We need the piece of wing that sits on a drone's fuselage, between x=-111 and x=111. Coordinates are in mm from the centre line, y aft, z up.

A 70×35 metal box tube, corners R4.2, runs through it along x at y=132, z=486, and carries all wing bending. The shells on either side begin at x=±115 and reach 12 mm into this one, where they slide as they warm. Their section runs from y=28 to 396, is 46 thick with 3.5% camber, and sits at 2°, nose up, with its mean line at z=487 a third of the way back.

Four M6 bolts stand at x=±70, y=68 and 244. They clamp metal ribs on the tube (z=470 to 495 at the bolts, 467 to 505 round the tube) onto 14 mm posts from below; the heads are 10 mm across. A cover screws down with M3 at x=±84, y=305, z=494. Looms enter from below at x=±14 to ±44, y=172 to 198, and an aerial lead at (-85,72).

Air load in a gust is about 100 N. We build 40 a year.

The tube does the structural work, so this is a fairing that must hold its shape under 100 N. Sintered PA12 with a 1 mm skin does that without a mould.

One rib at the middle is 1.2 mm thick and grows to 4 mm beside the tube, where it is bonded with 0.15 mm of room a side. Ahead of the rear web both ends stay open, so the neighbours' spigots can slide and the metal ribs can pass.

The bolts must not squeeze nylon. Their heads drop through 11.5 mm holes onto the metal ribs, and the posts rise through 16.6 mm holes with 1.3 mm of air round them.

A 2 mm web at y=281 runs the full width. The trailing edge behind it is a hollow box with 1.2 mm end walls, and an 8 mm hole through both lets the powder out. Two 12 mm bosses take the cover's inserts.

The part in CadQuery (millimetres):

```python
"""Wing centre."""

import math
import cadquery as cq

BOND = 0.15
WING_SEAT_Z = 463
SADDLE_PAD = (84, 305, 494)
WING = (28, 396)  # leading and trailing edge
WING_Z, WING_THICK, WING_CAMBER, WING_INCIDENCE = 487, 0.125, 0.035, 2
WING_JOINT = 115
WING_GAP = 4  # room to grow and shrink with heat
SKIN, RIB, TRAILING_EDGE = 1, 1.2, 1.6
COLLAR_LENGTH = 8
SPAR_Y, SPAR_Z, LOOM_Y, LOOM_Z = 132, 486, 184, 483
BOX, BOX_ROUND = (70, 35), 4.2  # the torsion box from boom to boom: width and depth
BOLT_Y = (68, 244)
BOLT_X = 70
POST_D = 14
POST_ROOM = 1.3
WHIP_LEAD_AT, LOOM_HOLE = (-85, 72), 18
HINGE_Y = 295


def spaced(a, b, count):
    return [a + (b - a) * k / (count - 1) for k in range(count)]


def foil_at(y):
    """Height of the mean line, and half the thickness, of a four-digit aerofoil at y."""
    front, back = WING
    chord = back - front
    u = max((y - front) / chord, 0)
    mean = WING_Z + chord * (WING_CAMBER * (4 * u * (1 - u) - 8 / 9) - math.tan(math.radians(WING_INCIDENCE)) * (u - 1 / 3))
    return mean, 5 * WING_THICK * chord * (0.2969 * math.sqrt(u) - 0.126 * u - 0.3516 * u**2 + 0.2843 * u**3 - 0.1036 * u**4) + u * TRAILING_EDGE / 2


def foil(inset=0):
    """Points of the aerofoil's outline and their parameters; with inset, of the room in it, which ends where the skins close in."""
    front, back = WING
    if inset > 0:
        back = max(y for y in spaced(front, back, 400) if foil_at(y)[1] > inset + 0.7)

    def skin(t):
        y = front + (back - front) * t * t
        mean, half_thick = foil_at(y)
        return y, mean + math.copysign(half_thick, t)

    ts = spaced(-1, 1, 25)
    points = []
    for t in ts:
        (y, z), (y0, z0), (y1, z1) = skin(t), skin(t - 1e-4), skin(t + 1e-4)
        length = math.hypot(y1 - y0, z1 - z0)
        points.append((y + inset * (z1 - z0) / length, z - inset * (y1 - y0) / length))
    return points, ts


def aerofoil(reach, inset=0):
    """A length of wing, so far to each side of the middle."""
    points, ts = foil(inset)
    return (
        cq.Workplane("YZ", origin=(-reach, 0, 0))
        .spline(points, parameters=ts).close()
        .workplane(offset=2 * reach)
        .spline(points, parameters=ts).close()
        .loft()
    )


def behind(y):
    """All of the wing that lies aft of y."""
    return cq.Workplane("XY").box(300, 200, 100, centered=(True, False, True)).translate((0, y, WING_Z))


half, (pad_x, pad_y, pad_z) = WING_JOINT - WING_GAP, SADDLE_PAD
pads = [(pad_x, pad_y), (-pad_x, pad_y)]
bolts = [(x, y) for x in (BOLT_X, -BOLT_X) for y in BOLT_Y]

# a rib with a way for the loom and a lightening hole
hole_y = WING[0] + 0.12 * (WING[1] - WING[0])
rib = (
    cq.Workplane("YZ", origin=(-RIB / 2, 0, 0))
    .moveTo(212, WING_Z).rect(500, 100)
    .moveTo(LOOM_Y, LOOM_Z).circle(LOOM_HOLE / 2)
    .moveTo(hole_y, foil_at(hole_y)[0]).circle(WING_THICK * (WING[1] - WING[0]) / 2.4 / 2)
    .extrude(RIB)
    .union(cq.Workplane("XY").box(COLLAR_LENGTH / 2, BOX[0] + 4, 100).translate((0, SPAR_Y, WING_Z)))
)

# the bays between the ribs
bays = aerofoil(half + 1, SKIN).cut(behind(HINGE_Y - 14)).cut(rib)

box_way = (
    cq.Workplane("XY")
    .box(2 * (half + 1), BOX[0] + 2 * BOND, BOX[1] + 2 * BOND)
    .edges("|X").fillet(BOX_ROUND + BOND)
    .translate((0, SPAR_Y, SPAR_Z))
)

# the room in the fixed trailing edge over the fuselage
closed_trailing_edge = aerofoil(half - RIB, SKIN).intersect(behind(HINGE_Y - 12))

wing = aerofoil(half).cut(bays).cut(box_way).cut(closed_trailing_edge)

# seats of the saddle cover
wing = wing.union(cq.Workplane("XY", origin=(0, 0, pad_z - 12)).pushPoints(pads).circle(6).extrude(12))
wing = wing.cut(cq.Workplane("XY", origin=(0, 0, pad_z - 8)).pushPoints(pads).circle(2).extrude(9))

# lets the powder out
wing = wing.cut(cq.Workplane("YZ", origin=(-half - 1, 0, 0)).moveTo(pad_y + 20, 477).circle(4).extrude(2 * half + 2))

# ways for the whip's lead and the looms
below = cq.Workplane("XY", origin=(0, 0, WING_SEAT_Z - 5))
lead_depth = LOOM_Z - 8 - (WING_SEAT_Z - 5)
wing = wing.cut(below.pushPoints([WHIP_LEAD_AT]).circle(3.5).extrude(lead_depth))
wing = wing.cut(below.pushPoints([(29, LOOM_Y + 1), (-29, LOOM_Y + 1)]).rect(30, 26).extrude(lead_depth))

# ways for the wing bolts from above, and for their posts from below
middle = cq.Workplane("XY", origin=(0, 0, WING_Z))
wing = wing.cut(middle.pushPoints(bolts).circle(11.5 / 2).extrude(40))
wing = wing.cut(middle.pushPoints(bolts).circle(POST_D / 2 + POST_ROOM).extrude(-40))

result = wing
```
